Design the foot of a small folding antenna mast for a drone. It stands on a 1.9 mm plate with four M3 holes on a 21 mm circle; heights below are from that plate's top.

The mast ends in a blade, 3.9 mm thick and 8 mm wide, which turns 90° on a level pin, 2.5 mm by 8 mm, at 12 mm height. The blade's heel needs a level stop 4 mm below the pin. The pin must stay fixed in your part while the blade turns on it.

A hand-turned collar on the mast, 14 mm outside, comes down over the joint to lock it. Its skirt has a 10.1 mm bore, seats at 8 mm height and is open inside up to 19 mm. The antenna near the top weighs 33 g, so a 3 g jolt puts about 0.2 N m on the joint. A compass rides with it. 200 a year, outdoors.

The collar decides most of this shape. It needs a round boss to slide over and a ledge to seat on, so I turn the part. The boss is 10 mm across, 0.1 mm under the skirt's bore, and rises to 16 mm, with a 0.5 mm chamfer to lead the collar on. The ledge at 8 mm height is 14 mm across, like the collar.

A 4 mm slot is milled through the boss down to that ledge. Its floor is the blade's stop, and 3 mm of metal remains each side at the middle. The pin's hole is reamed to 2.48 mm, so the 2.5 mm pin presses in and stays put. The locked collar holds the 0.2 N m over 8 mm of boss, which is only 25 N.

The flange is 28 mm across and 3 mm thick, with four 3.4 mm holes. I use 6061-T6 because it is light and does not disturb a compass. It is anodised against the weather.

The model, in CadQuery:

```python
"""Mast base."""

import cadquery as cq

M3_CLEAR = 3.4
LEAD_IN = 0.5
MAST_FLANGE_D, MAST_FLANGE_T, MAST_PCD, MAST_D, MAST_STEP, MAST_BOSS_D, MAST_BOSS_TOP = 28, 3, 21, 14, 8, 10, 16
MAST_SLOT = 4
MAST_PIN_D = 2.5
MAST_THREAD = 8
PIN_PRESS = 0.02  # the pin's hole in the base is reamed this much under it
MAST_PIVOT = MAST_STEP + MAST_THREAD / 2

MAST_BOSS = MAST_BOSS_D / 2
MAST_BASE_FORM = [(MAST_FLANGE_D / 2, 0), (MAST_FLANGE_D / 2, MAST_FLANGE_T), (MAST_D / 2, MAST_FLANGE_T), (MAST_D / 2, MAST_STEP),
                  (MAST_BOSS, MAST_STEP), (MAST_BOSS, MAST_BOSS_TOP - LEAD_IN), (MAST_BOSS - LEAD_IN, MAST_BOSS_TOP)]

base = (
    cq.Workplane("XZ")
    .polyline([(0, 0), *MAST_BASE_FORM, (0, MAST_BOSS_TOP)])
    .close()
    .revolve(360, (0, 0, 0), (0, 1, 0))
)
slot = cq.Workplane("XY", origin=(0, 0, MAST_STEP)).box(MAST_D, MAST_SLOT, MAST_D, centered=(True, True, False))
screws = (
    cq.Workplane("XY")
    .polarArray(MAST_PCD / 2, 45, 360, 4)
    .circle(M3_CLEAR / 2)
    .extrude(MAST_BOSS_TOP, both=True)
)
pin = (
    cq.Workplane("XZ", origin=(0, 0, MAST_PIVOT))
    .circle((MAST_PIN_D - PIN_PRESS) / 2)
    .extrude(MAST_D, both=True)
)

result = base.cut(slot).cut(screws).cut(pin)
```
